Design the part that holds the upper bearing of a 48,000 rpm pump spindle in the pump's base, at 1,000 a year, in rough vacuum. Heights are from the floor it is screwed to, which has a 76 mm bore and four M5 threads on a 90 mm circle: the 32 x 9 mm bearing lies from -3 to +6 mm, held in two radial O-rings of 32 x 1.5 and a face ring of 27 x 1.5 at each end, 0.1 mm short of metal, and a 56 mm cap with three M3 screws on a 46 mm circle closes it from above. A motor core shrunk into the same bore ends at -23 mm and must not creep upward, its end turns reach -11 mm within 60 mm diameter, a 3 x 30 mm temperature probe must end within 8 mm of the bearing, gas from the motor room must bypass the bearing, and an outlet drilling limits the radius to 53 mm.

One turned piece of 6061 can centre the bearing, carry off its heat and keep the motor core down.

- The 75.97 mm spigot and the 32.2 mm bearing seat are cut together. Two grooves leave 1.15 mm for 1.5 mm cord, a 23% squeeze that centres the bearing without metal contact.
- A recess under the bearing takes the lower face ring. The ledge round it lies 0.1 mm below the bearing and stops it if the ring gives way.
- The spigot continues down as a 2 mm wall, 72 mm inside, clear of the end turns. It ends 0.3 mm above the core, which is as far as the core can creep.
- The probe enters from the rim through a 3.2 mm radial hole and ends 6 mm from the bearing. A 2 mm cross hole at its end lets trapped air out.
- A separate 5 mm hole passes gas outside the cap, so pump-down and venting do not blow through the grease.

The model, in CadQuery:

```python
"""Bearing carrier. Z runs up from the pump's underside; the floor that it is screwed to lies at PLENUM_Z."""

from math import cos, radians, sin
import cadquery as cq

PLENUM_Z = 113
FIT = 0.03
GROOVE = {1.5: (1.15, 2), 2: (1.5, 2.7), 3: (2.3, 4)}  # O-ring cord: groove depth and width
CLEAR = {3: 3.4, 4: 4.5, 5: 5.5, 6: 6.6}  # clearance holes, by thread
UPPER = (15, 32, 9)
UPPER_Z = 110
LOWER = (10, 26, 8)
DAMPER_PLAY, DAMPER_ROOM = 0.2, {UPPER: 1.15, LOWER: 1.3}  # LOWER is the bearing at the spindle's other end, held in another part; its rings are squeezed less, so that it slides
DAMPER_INSET = {UPPER: 2, LOWER: 1.5}  # grease fills the gap between each pair of rings, and leads off 0.4 W/K
FACE_RING_D, END_PLAY = 30.2, 0.1  # the upper bearing floats between two face rings, short of its metal stops
CARRIER_D, CARRIER_Z, CARRIER_TOP, LEDGE_D = 104, 106, UPPER_Z + UPPER[2] + END_PLAY, 26
CARRIER_CIRCLE = 90
CARRIER_SCREWS = 4
CAP_CIRCLE = 46
CAP_SCREWS = 3
BREATHER_D, BREATHER = 5, (0, -32)  # the motor room is pumped and vented round the bearing
CORE_D = 76
CORE_Z = 60
CORE_L = 30
ROOM_D = 72
SENSOR_R = 22
SENSOR_ANGLE = 150
SENSOR_HOLE = 3.2
SENSOR_SINK = 4
SENSOR_VENT = 2
SENSOR_L = CARRIER_D / 2 - SENSOR_R


def polar(r, angle):
    return r * cos(radians(angle)), r * sin(radians(angle))


def circle_of(d, count, start=0):
    return [polar(d / 2, start + 360 * i / count) for i in range(count)]


def port(angle, radius, z):
    """A plane at a radius and height, facing outward along an angle; here the mouth of the probe's hole in the rim."""
    return cq.Plane(origin=(*polar(radius, angle), z), xDir=(0, 0, 1), normal=(*polar(1, angle), 0))


SENSOR = port(SENSOR_ANGLE, CARRIER_D / 2, (PLENUM_Z + CARRIER_TOP) / 2)
CARRIER_HOLES, CAP_HOLES = circle_of(CARRIER_CIRCLE, CARRIER_SCREWS), circle_of(CAP_CIRCLE, CAP_SCREWS)


def groove(d, root, z, width):
    return [(d, z), (root, z), (root, z + width), (d, z + width)]


def damper_levels(bearing, z):
    return z + DAMPER_INSET[bearing], z + bearing[2] - DAMPER_INSET[bearing]


def damper_grooves(bearing, z):
    deep, wide = DAMPER_ROOM[bearing], GROOVE[1.5][1]
    return [p for at in damper_levels(bearing, z) for p in groove(bearing[1] + DAMPER_PLAY, bearing[1] + 2 * deep, at - wide / 2, wide)]


FACE_RING_DEEP = GROOVE[1.5][0] - END_PLAY
LEDGE_Z, KEEPER_Z = UPPER_Z - END_PLAY, CORE_Z + CORE_L + 0.3  # the carrier's spigot ends as a keeper ring over the motor core
CARRIER = ([(CORE_D - FIT - 2 * 0.5, KEEPER_Z), (CORE_D - FIT, KEEPER_Z + 0.5), (CORE_D - FIT, PLENUM_Z), (CARRIER_D, PLENUM_Z),
            (CARRIER_D, CARRIER_TOP - 0.5), (CARRIER_D - 2 * 0.5, CARRIER_TOP)],
           [(ROOM_D, KEEPER_Z), (ROOM_D, CARRIER_Z), (LEDGE_D, CARRIER_Z), (LEDGE_D, LEDGE_Z - FACE_RING_DEEP), (FACE_RING_D, LEDGE_Z - FACE_RING_DEEP),
            (FACE_RING_D, LEDGE_Z), (UPPER[1] + DAMPER_PLAY, LEDGE_Z), *damper_grooves(UPPER, UPPER_Z), (UPPER[1] + DAMPER_PLAY, CARRIER_TOP)])


def turned(section):
    """A section revolved about Z."""
    points = section[0] + section[1][::-1]
    return cq.Workplane("XZ").polyline([(d / 2, z) for d, z in points]).close().revolve(360, (0, 0), (0, 1))


carrier = (
    turned(CARRIER)
    .copyWorkplane(cq.Workplane("XY", origin=(0, 0, CARRIER_TOP)))
    .pushPoints(CARRIER_HOLES).hole(CLEAR[5])
    .pushPoints(CAP_HOLES).hole(3)
    .pushPoints([polar(SENSOR_R, SENSOR_ANGLE)]).hole(SENSOR_VENT)
    .pushPoints([BREATHER]).hole(BREATHER_D)
    .copyWorkplane(cq.Workplane(SENSOR))
    .cskHole(SENSOR_HOLE, SENSOR_SINK, 90, depth=SENSOR_L)
)

result = carrier
```
